A robot's tow bar is bolted low on its rear wall. Two of these parts steady the bar from the deck above, passing round the outside of a plastic tail.

In mm, y rearward from the drive axle, z up from the floor:
- Deck bolt: M8, upright, at y 338, on a spacer whose top is at z 438.
- Tail to be cleared, not touched: its rim reaches z 437 and its rear face y 441. The face leans forward toward the top, and meets the rim at about y 410.
- Tow bar: front face at y 448, from z 183 to about 241 at this place; a welded joint is possible.
- Load on each, from a 400 N jolt at the hitch: 40 N up or down and 27 N fore and aft.
- Staff may touch it. Rain and road dirt.
- Make 100 a year.

The path is an L: back over the rim, then down behind the tail. One bend in a flat strip of S235 does it: laser cut, tumbled to blunt its edges, bent, welded to the tow bar and only then powder coated. The strip is 30 × 5 mm.

The upper leg lies on the spacer at z 438, 1 mm above the rim. The lower leg's inner face is at y 443, 2 mm behind the tail, and its outer face lies flat on the tow bar at y 448. It runs down to z 200, which gives about 40 mm of overlap for the weld over most of its width.

The weakest section is at the 9 mm bolt hole, where 21 mm of width is left. Both loads together bend it by at most 40 N × 107 mm + 27 N × 200 mm = 9.7 N m; over 87 mm³ that is 111 MPa, under half the yield. The inner bend radius equals the thickness, 5 mm. It would touch a square corner at y 441 and z 437, but the tail leans away there and stays over 20 mm from the bend. The front corners on the deck, where hands pass, are rounded to 8 mm.

The model, in CadQuery:

```python
"""Tow strap."""

import cadquery as cq

STRAP_W = 30
STRAP_Z = 438
STRAP_TIP = 322
STRAP_BOLT_Y = 338
TOW_T = 5
TOW_Y = 448
HITCH_Z = 200
CLEAR = {2: 2.4, 3: 3.4, 4: 4.5, 5: 5.5, 6: 6.6, 8: 9, 10: 11, 12: 13}  # ISO 273 medium, but fine for M12

# Bent sheet, inner radius TOW_T
strap = (
    cq.Workplane("YZ")
    .moveTo(STRAP_TIP, STRAP_Z)
    .lineTo(TOW_Y - 2 * TOW_T, STRAP_Z)
    .tangentArcPoint((TOW_Y - TOW_T, STRAP_Z - TOW_T), relative=False)
    .lineTo(TOW_Y - TOW_T, HITCH_Z)
    .lineTo(TOW_Y, HITCH_Z)
    .lineTo(TOW_Y, STRAP_Z - TOW_T)
    .tangentArcPoint((TOW_Y - 2 * TOW_T, STRAP_Z + TOW_T), relative=False)
    .lineTo(STRAP_TIP, STRAP_Z + TOW_T)
    .close()
    .extrude(STRAP_W / 2, both=True)
)
strap = strap.edges("|Z").edges("<Y").fillet(8)
strap = strap.faces(">Z").workplane(origin=(0, STRAP_BOLT_Y, 0)).hole(CLEAR[8], TOW_T)

result = strap
```
